- A square mast, 40 mm wide, stands on one horizontal deck in a serving robot and passes through a second one above it. This part ties one face of the mast to one deck, and the same part serves front and back at both levels.
- Datum: the corner where mast face and deck meet.
- Mast: an M8 bolt runs right through it, 29 mm above the deck, and clamps the parts on both faces.
- Deck: 3 mm aluminium, with an M8 bolt 29 mm out from the mast face, tightened from above with a hexagon key.
- Load: the loaded tray tips the mast forward with 54 N m. The two levels are 192 mm apart, so each resists 281 N front to back, shared by two parts.
- Dry interior.
- 800 a year.

Each bracket takes half of 281 N, about 141 N, at the mast bolt 29 mm above the deck. That bends the corner with 4.1 N m. Even across the 8.5 mm bolt hole of a strip 40 mm wide and 3 mm thick it makes about 86 MPa, which S235 carries easily.

So a plain angle is enough: laser-cut, bent once and zinc-plated. It is as wide as the mast, and needs neither gusset nor weld.

Both legs are 45 mm long with an 8.5 mm hole 29 mm from the corner, which makes the part symmetrical: it cannot be fitted the wrong way round. The holes lie well clear of the bend. The mast bolt's head ends 11 mm from one face of the mast and its tip 17 mm from the other. The deck bolt's head starts at 22.5 mm, so a key reaches straight down to it. The half millimetre of play in each hole lets the mast be set upright before tightening.

The part in FreeCAD (millimetres):

```python
"""Mast bracket."""

import math

import FreeCAD as App
import Part
from FreeCAD import Vector

HEAVY_SHEET = 3
MAST = 40
MAST_BOLT = 29
MAST_BRACKET = ([(1.5, 45), (1.5, 1.5), (45, 1.5)], HEAVY_SHEET, MAST)


def strip(line, t, width):
    """An L of sheet: line is its centreline in XZ, down to the bend and out along x."""
    (x0, z0), (x1, z1), (x2, z2) = line
    radius = 1.5 * t
    cx, cz = x1 + radius, z1 + radius

    def point(x, z):
        return Vector(x, -width / 2, z)

    def bend(r):
        mid = r * math.sqrt(0.5)
        return Part.Arc(point(cx - r, cz), point(cx - mid, cz - mid), point(cx, cz - r)).toShape()

    outer = [point(x0 - t / 2, z0), point(x0 - t / 2, cz)]
    ends = [point(cx, z1 - t / 2), point(x2, z2 - t / 2), point(x2, z2 + t / 2), point(cx, z1 + t / 2)]
    inner = [point(x0 + t / 2, cz), point(x0 + t / 2, z0), outer[0]]
    edges = (
        Part.makePolygon(outer).Edges
        + [bend(radius + t / 2)]
        + Part.makePolygon(ends).Edges
        + [bend(radius - t / 2)]
        + Part.makePolygon(inner).Edges
    )
    return Part.Face(Part.Wire(edges)).extrude(Vector(0, width, 0))


bracket = strip(*MAST_BRACKET)
for origin, way in (
    (Vector(MAST_BOLT, 0, HEAVY_SHEET), Vector(0, 0, -1)),
    (Vector(HEAVY_SHEET, 0, MAST_BOLT), Vector(-1, 0, 0)),
):
    bracket = bracket.cut(Part.makeCylinder(8.5 / 2, 5, origin, way))

result = bracket
Part.show(result)
```
